This is the inner side of a slide-in battery's case. It closes the case for good and guides the pack in its bay. Datum: x from the aircraft's middle plane, y rearward, z from the pack's mid-height.

The case's deep half opens at x 17. It measures y -41 to 117 and z ±47 with 5 mm corners, and has a rebate inside its rim, up to x 18.2, that leaves 0.65 of its 1.5 wall. The cells fill y -24 to 108, z ±43. A plug leaves through the front at x 17 to 27, z ±15.

The bay has a wall at x 6.8 and decks at z ±49.5. Rails stand on both decks from x 17.2 to 19.3 and reach z ±47.25. The bay's outer side is open, so the pack must not fall out sideways: allow 40 N, which is 1.35 kg at 3 g. The case must not feed a flame. 40,000 a year.

Nothing but this piece can stop the pack leaving by the open side, so the guide comes first. A flange 2 mm thick stands out to z ±49.25 and runs behind the rails at x 15 to 17. It has 0.25 mm of play to the decks and 0.2 mm to the rails. Top and bottom rails share the 40 N over a flange 146 mm long.

The rest is a shallow tray, from x 7 to the joint at x 17, with 1.5 mm walls. That leaves 0.2 mm to the bay's wall. I mould it in flame-retardant PC-ABS, drawn straight without slides.

A thin tongue round the rim enters the other half's rebate to x 18.1. It lines the halves up for welding, which suits a case that is never opened. The tongue stops short at the front, where the plug passes.

The part in CadQuery (millimetres):

```python
"""Pack base."""

from math import radians, tan
import cadquery as cq

DECK_H = 29
TRAY_H = 128
PACK_X = (7, 73)
PACK_SEAM_X = 17
PACK_Y = (-41, 117)
PACK_HALF = 47
PACK_WALL = 1.5
PACK_PLAY = 0.25
PLUG_L = 30

PACK_LENGTH = PACK_Y[1] - PACK_Y[0]
PACK_MID_Y = (PACK_Y[0] + PACK_Y[1]) / 2


def slope(angle):
    return tan(radians(angle))


def stack(*levels):
    """The pack outline lofted through levels (place, inset): draft, bevels and rounded edges."""
    sections = [
        cq.Sketch()
        .rect(PACK_LENGTH - 2 * inset, 2 * (PACK_HALF - inset))
        .vertices()
        .fillet(5 - inset)
        .moved(cq.Location(cq.Vector(0, 0, x)))
        for x, inset in levels
    ]
    return cq.Workplane("YZ", origin=(0, PACK_MID_Y, 0)).placeSketch(*sections).loft(ruled=True)


back, guide = PACK_X[0], (TRAY_H - DECK_H) / 2 - PACK_PLAY

body = stack((back, 1.2), (back + 1, 0.15), (PACK_SEAM_X, 0))

# runs behind the rails
flange = (
    cq.Workplane("YZ", origin=(PACK_SEAM_X - 2, PACK_MID_Y, 0))
    .rect(PACK_LENGTH - 12, 2 * guide)
    .extrude(2)
    .edges("|X")
    .fillet(2)
)

plug_gap = (
    cq.Workplane("YZ", origin=(PACK_SEAM_X - 1, PACK_Y[0] + 1.5, 0))
    .rect(3, PLUG_L + 1)
    .workplane(offset=3)
    .rect(3 + 6 * slope(2), PLUG_L + 1 + 6 * slope(2))
    .loft(ruled=True)
)
tongue = stack((PACK_SEAM_X - 0.5, 0.76), (PACK_SEAM_X + 1.1, 0.82)).cut(plug_gap)

cavity = stack(
    (back + PACK_WALL, PACK_WALL + 0.6),
    (back + 2, PACK_WALL + 0.15),
    (PACK_SEAM_X + 1.5, PACK_WALL),
)

result = body.union(flange).union(tongue).cut(cavity)
```
